- Carries the power electrics of a coil winder, about 2.1 kg without wires. They are mounted on the bench, then lowered into the cabinet through an opening 344 wide and 503 deep.
- Datum: x from the cabinet's middle, y from its front, in mm.
- Rests on four M4 posts at x ±155, y 120 and 500, whose tops are 8 above the floor.
- Power supply, M3: (−36.5, 315), (−154.5, 236.5).
- Stepper driver, M4: x −135 and −25, y 185.
- Motor driver, M4: x −160 and −10, y 388 and 472.
- Terminal rail, M4: x 85, y 253 and 477.
- Wiring ducts, M4: x 15 and 155, y 160 and 470; x 50 and 120, y 215.
- The devices cover x −165 to 167.5, y 140 to 490.
- The rail's earth terminals must earth the plate too.
- 200 a year; dry indoor use.

Width is the tight dimension. The devices take up 332.5 and the cabinet's opening is 344, so the plate is 336 wide and passes with 4 to spare on each side. It is 400 long, which puts the post screws 10 from its ends, clear of the ducts.

It is laser-cut from 1.9 mm galvanised sheet and left flat and unpainted. The bare zinc conducts, so the rail's screws also bond the plate to earth.

Supply, drivers, rail and ducts are screwed on from above into 16 pressed-in clinch nuts, two M3 and fourteen M4. Once the plate is in the cabinet, loose nuts could not be reached with the floor only 8 below, and an M4 thread cut in the sheet would have 1.9/0.7 = 2.7 turns. The M4 nuts stand 2 below the plate, well clear of the floor.

The four post holes are 4.5, plain clearance for M4. The corners are rounded to 4.

CAD program (build123d, mm):

```python
"""Electrics plate."""

from functools import cache
from build123d import *

def span(size, middle=0):
    return (middle - size / 2, middle + size / 2)


def grid(xs, ys):
    return [(x, y) for y in ys for x in xs]


GAUGE_14 = 1.9
CLEAR = {3: 3.4, 4: 4.5, 5: 5.5, 6: 6.6, 8: 9, 10: 11}
CLINCH = {3: (4.2, 6.3, 1.5), 4: (5.4, 7.9, 2), 5: (6.4, 8.7, 2), 6: (8.7, 11, 4)}  # hole, body, height
SHEET = GAUGE_14
TRAY_X = (-168, 168)
TRAY_Y = (110, 510)
TRAY_SCREWS = grid((-155, 155), (120, 500))
SUPPLY_AT = (-95, 280)
STEP_DRIVER_AT = (-80, 185)
STEP_DRIVER_HOLES = grid((-55, 55), (0,))
MOTOR_DRIVER_AT = (-85, 430)
MOTOR_DRIVER_HOLES = grid((-75, 75), (-42, 42))
RAIL_AT = (85, 365)
RAIL_HOLES = (-112, 112)
DUCT_W = 25
DUCT_X, DUCT_Y, CROSS_DUCT_Y, DUCT_SCREW_IN = (15, 155), (140, 490), 215, 20


def shifted(spots, by):
    return [(x + by[0], y + by[1]) for x, y in spots]


WORLD = Location()
PSU_HOLES = [(58.5, 35), (-59.5, -43.5)]


def rod(d, z0, z1, *spots, mode=Mode.ADD):
    with Locations(*[(*at, (z0 + z1) / 2) for at in spots or [(0, 0)]]):
        Cylinder(d / 2, abs(z1 - z0), mode=mode)


def drill(d, z0, z1, *spots):
    rod(d, z0, z1, *spots, mode=Mode.SUBTRACT)


def prism(sketch, z0, z1, frame=WORLD, mode=Mode.ADD):
    extrude(frame * Pos(0, 0, z0) * sketch, z1 - z0, dir=Plane(frame).z_dir, mode=mode)


def outline(points, radius=0):
    if sum(a[0] * b[1] - b[0] * a[1] for a, b in zip(points, [*points[1:], points[0]])) < 0:
        points = points[::-1]
    with BuildSketch() as sketch:
        Polygon(*points, align=None)
        if radius:
            fillet(sketch.vertices(), radius)
    return sketch.sketch


def oblong(xs, ys, radius=0):
    return outline([(xs[0], ys[0]), (xs[1], ys[0]), (xs[1], ys[1]), (xs[0], ys[1])], radius)


DRIVER_SCREWS = shifted(STEP_DRIVER_HOLES, STEP_DRIVER_AT) + shifted(MOTOR_DRIVER_HOLES, MOTOR_DRIVER_AT)
RAIL_SCREWS = shifted(grid((0,), RAIL_HOLES), RAIL_AT)
DUCT_L, CROSS_DUCT_L = DUCT_Y[1] - DUCT_Y[0], DUCT_X[1] - DUCT_X[0] - DUCT_W - 5
DUCT_SCREWS = grid(DUCT_X, span(DUCT_L - 2 * DUCT_SCREW_IN, sum(DUCT_Y) / 2)) + grid(span(CROSS_DUCT_L - 2 * DUCT_SCREW_IN, RAIL_AT[0]), (CROSS_DUCT_Y,))


@cache
def make_electrics_plate():
    with BuildPart() as plate:
        prism(oblong(TRAY_X, TRAY_Y, 4), -SHEET, 0)
        drill(CLEAR[4], -SHEET, 0, *TRAY_SCREWS)
        drill(CLINCH[3][0], -SHEET, 0, *shifted(PSU_HOLES, SUPPLY_AT))
        drill(CLINCH[4][0], -SHEET, 0, *DRIVER_SCREWS, *RAIL_SCREWS, *DUCT_SCREWS)
    return plate.part


result = make_electrics_plate()
```
